On the right flank of a delivery robot, the isolator, charge socket, brake release and a fuse sit in a recess behind an opening in the plastic side panel. Please design the piece that finishes off that opening, covers its raw edge and helps clamp the panel.

Heights are from the ground, x from the middle of the panel, which is flat here. The opening runs from 190 to 300 mm in height and 68 mm either side. Behind the 3 mm panel, a steel bracket with the same opening carries two M5 nuts at x = ±81, height 320. The panel's lower edge is at 128 mm, and another cover plate starts at 352 mm. Wheel arches come in to x = ±104 at height 250.

Operators reach in several times a day, often with gloves and without tools. It sees rain, sun and knocks from charge plugs. Only 20 a year are wanted.

Gloved hands pass this edge all day, so I want metal over the plastic, and no door in the way. A flat frame of 1.5 mm aluminium 5052, laser-cut and powder coated, needs no tool at all.

A window that copied the panel's opening, 136 x 110 mm with 8 mm corners, would leave the panel's 3 mm cut edge bare. So it is 2 mm smaller all round, 132 x 106 mm with 6 mm corners, and the frame covers that edge. This narrows the reach by only 4 mm. Laser-cut edges are sharp, so all of them are rounded by 0.5 mm on both faces before coating. The frame is 190 mm wide. That leaves 29 mm of metal on each side, and still 9 mm to the wheel arches. It runs from 129 to 335 mm in height, just inside the panel's lower edge and 17 mm short of the cover plate above. The outer corners are rounded to 12 mm.

Two 5.5 mm holes above the window and two below it take the M5 screws, which clamp the panel between frame and bracket. With the upper two alone, the lower end would only lie against the panel, and a light pull could bend it. The two sides have a section modulus of 2 x 29 x 1.5² / 6 = 22 mm³, and yield at about 190 MPa. With 106 mm of leverage, that would be only some 39 N on the window's lower edge, which a caught glove can reach. So the lower two holes sit at x = ±81, height 180. The bracket has no nuts there yet: I ask its designer for two more M5 nuts, and the panel's designer for two 6 mm holes to match.

CAD program (build123d, mm):

```python
"""Switch bezel. The right side's hatch is an open frame, so that a hand reaches the switches without a tool.
Drawn lying flat: y is the height from the ground, and z points out of the panel."""

from build123d import *

SILL_Z = 128
LAP = 2  # the frame covers the cut edge of the panel's opening by this much, all round
TRIM_R = 8 - LAP
PLATE_T = 1.5
EDGE_R = 0.5  # hands pass the laser-cut edges: rounded before coating
# The lower two screws keep a caught glove from bending the frame
HATCH_W, HATCH_Z, HATCH_SCREWS, WINDOW = 190, (SILL_Z + 1, 335), [(-81, 320), (81, 320), (-81, 180), (81, 180)], (136 - 2 * LAP, 190 + LAP, 300 - LAP)
Z = Vector(0, 0, 1)
CUT = Mode.SUBTRACT
LOW = (Align.CENTER, Align.MIN)


def both(half):
    return -half, half


def holes(d, points):
    with Locations(*points):
        Circle(d / 2, mode=CUT)


def outline(points, radius=0):
    """A face from its corners, counter-clockwise, with the corners rounded."""
    face = Face(Wire.make_polygon([Vector(*p) for p in points]))
    face = face if face.normal_at().Z > 0 else -face
    return face.fillet_2d(radius, face.vertices()) if radius else face


def window():
    return outline([(x, z) for x, zs in zip(both(WINDOW[0] / 2), (WINDOW[1:], WINDOW[:0:-1])) for z in zs], TRIM_R)


def make_hatch():
    with BuildPart() as hatch:
        with BuildSketch():
            with Locations((0, HATCH_Z[0])):
                RectangleRounded(HATCH_W, HATCH_Z[1] - HATCH_Z[0], 12, align=LOW)
            holes(5.5, HATCH_SCREWS)
        extrude(amount=PLATE_T)
    return hatch.part


with BuildPart() as bezel:
    add(make_hatch())
    extrude(window(), PLATE_T, Z, mode=CUT)
    for side in (0, -1):  # back and front
        fillet(bezel.edges().group_by(Axis.Z)[side], EDGE_R)

result = bezel.part
```
